- This plate closes one end of a circuit breaker's frame and carries the control board inside.
- Positions are (y, z): y from the pole axes toward the operator, z from the mounting face.
- It fills the frame's inside, with corners at (−76, 9), (−76, 66), (99, 66), (152, 225), (152, 441), (304, 441) and (304, 9).
- The 105 kg breaker is lifted by one point at each end, at (176, 408).
- The main shaft, a 24 mm hexagon with a 36 mm round nut, goes in through the plate at (172, 127). A 42 mm plug then shuts the opening.
- A pivot pin with a 16 mm head goes in at (80, 38).
- Board tray: 100 × 190 mm, centred at (240, 317), with 3.5 mm screws at (268, 405), (198, 319) and (268, 230).
- Two M8 bosses, 18 mm across, stand outside at (−41, 56.5) and (29, 56.5).
- Indoors; 1,000 a year.

The plate must close the frame, lift half the breaker and let the shaft and a pin through. Flat S235, 4 mm thick, is laser-cut to the frame's inside, with corners rounded to suit its bends, so that it can be welded along its edges. It is powder-coated with the frame.

The lifting hole is 26 mm across and leaves 20 mm of metal above it. Half the weight is 105 × 9.81 / 2 = 515 N; over two shear planes of 20 × 4 mm that is about 3 MPa. The hole clears the board tray, whose edge is at y 190, by 1 mm. At 36 mm, the tray would reach 4 mm across it from behind, where a lifting hook could strike it.

The main shaft's opening is 42 mm, which fits the plug and clears the 36 mm nut by 3 mm all round. A 17 mm hole passes the pivot pin's head. Three 4 mm holes take the tray's screws from outside, where a driver reaches them. The M8 bosses are welded to the plain face.

There is also a 36 mm hole in line with the cam shaft, a 20 mm hole low down at y 0, and eleven smaller ones.

The model, in build123d:

```python
"""Board side plate."""

from math import asin, cos, degrees, radians, sin
from build123d import *

CUT = Mode.SUBTRACT
ORIGIN = Vector(0, 0)


def polar(r, angle, centre=ORIGIN):
    return centre + Vector(r * cos(radians(angle)), r * sin(radians(angle)))


def swung(p, angle):
    return Vector(p).rotate(Axis.Z, angle)


SHEET, EDGE_BREAK = 4, 0.25  # SHEET is also the frame's inside bend radius
FLOOR = 5
DECK = 70
KNEE = 226
TOP = 445
NOSE, SLOPE_FOOT, WALL, FRONT = -80, 96, 148, 308  # their places along y
SEAM = -36  # butt weld between frame back and floor
LIFTING_HOLE, ACCESS_D, PLUG_HOLE = (176, 408), 36, 42
LIFTING_D = 26  # keeps the lifting hook clear of the board tray
COVER_T = 1.5
GAP, WIPE = 11, 3.5  # contact gap and overtravel
STROKE = GAP + WIPE
MAIN = Vector(172, 127)
ROCKER = Vector(80, 38)
ROCKER_ARM = 80
ROCKER_SWING = 2 * degrees(asin(STROKE / 2 / ROCKER_ARM))
ROD_PIN = polar(ROCKER_ARM, 180 + ROCKER_SWING / 2, ROCKER)
CAM = Vector(240, 268)
TRAY_AT = Vector(240, 317)
TRAY_SCREWS = [(28, 88), (-42, 2), (28, -87)]


def shape(*corners):
    """A closed outline through corners (x, y) or (x, y, radius)."""
    points = [tuple(c)[:2] for c in corners]
    area = sum(a[0] * b[1] - b[0] * a[1] for a, b in zip(points, points[1:] + points[:1]))
    with BuildSketch(mode=Mode.PRIVATE) as outline:
        Polygon(*(points if area > 0 else points[::-1]), align=None)
        for x, y, radius in [c for c in map(tuple, corners) if len(c) == 3 and c[2]]:
            fillet(outline.vertices().sort_by_distance((x, y, 0))[0], radius)
    return outline.sketch


def beside(path, t):
    """The path moved t to its left, and which way it turns at each corner."""
    path = [Vector(p) for p in path]
    ways = [(q - p).normalized() for p, q in zip(path, path[1:])]
    pairs = list(zip(ways[:1] + ways, ways + ways[-1:]))
    return [p + swung(a + b, 90) * (t / (1 + a.dot(b))) for p, (a, b) in zip(path, pairs)], [round(a.cross(b).Z, 6) for a, b in pairs]


def holes(d, *places):
    """Round holes in the sketch at hand."""
    with Locations(*places):
        Circle(d / 2, mode=CUT)


FRAME_PATH = [(FRONT - COVER_T, TOP), (WALL, TOP), (WALL, KNEE), (SLOPE_FOOT, DECK), (NOSE, DECK), (NOSE, FLOOR), (SEAM, FLOOR)]


def plate_outline(to_nose):
    """The frame's inside, seen along x."""
    _, top, knee, heel, deck, sole, _ = [tuple(p)[:2] for p in beside(FRAME_PATH, SHEET)[0]]
    base = [(*heel, 2 * SHEET), (*deck, SHEET), (*sole, SHEET)] if to_nose else [heel, (heel[0], sole[1])]
    return shape((FRONT - SHEET, top[1]), (*top, SHEET), (*knee, 2 * SHEET), *base, (FRONT - SHEET, sole[1], SHEET))


def side_plate(*own_holes):
    with BuildPart() as plate:
        with BuildSketch():
            add(plate_outline(True))
            holes(LIFTING_D, LIFTING_HOLE)
            holes(ACCESS_D, CAM)
            holes(PLUG_HOLE, MAIN)
            holes(17, ROCKER)
            holes(20, (0, ROD_PIN.Y + STROKE + 1))
            holes(5, (228, 68), (228, 370))
            for d, *places in own_holes:
                holes(d, *places)
        extrude(amount=SHEET)
    return plate.part


def board_side_blank():
    return side_plate((4, *[TRAY_AT + Vector(p) for p in TRAY_SCREWS], (213, 434), (213, 426), (279, 434), (279, 426), (162, 302), (191, 190), (270, 214), (270, 164)), (12, (263, 152)))


sheet = board_side_blank()
least = 0

faces, skin = sheet.faces(), sheet.faces().sort_by(SortBy.AREA)[-2:]
meeting = {}
for face in faces:
    for edge in face.edges():
        meeting.setdefault(edge, []).append(face)
cut = []
for face in skin:
    for edge in face.edges():
        other = next(f for f in meeting[edge] if f != face)
        if other.normal_at(edge @ 0.5).dot(face.normal_at(edge @ 0.5)) < 0.5:
            cut.append(edge)
        elif other not in skin:
            skin.append(other)
short = [edge for face in skin for rim in face.inner_wires() if rim.length < least for edge in rim.edges()]

result = sheet.chamfer(EDGE_BREAK, None, [edge for edge in cut if edge not in short])
```
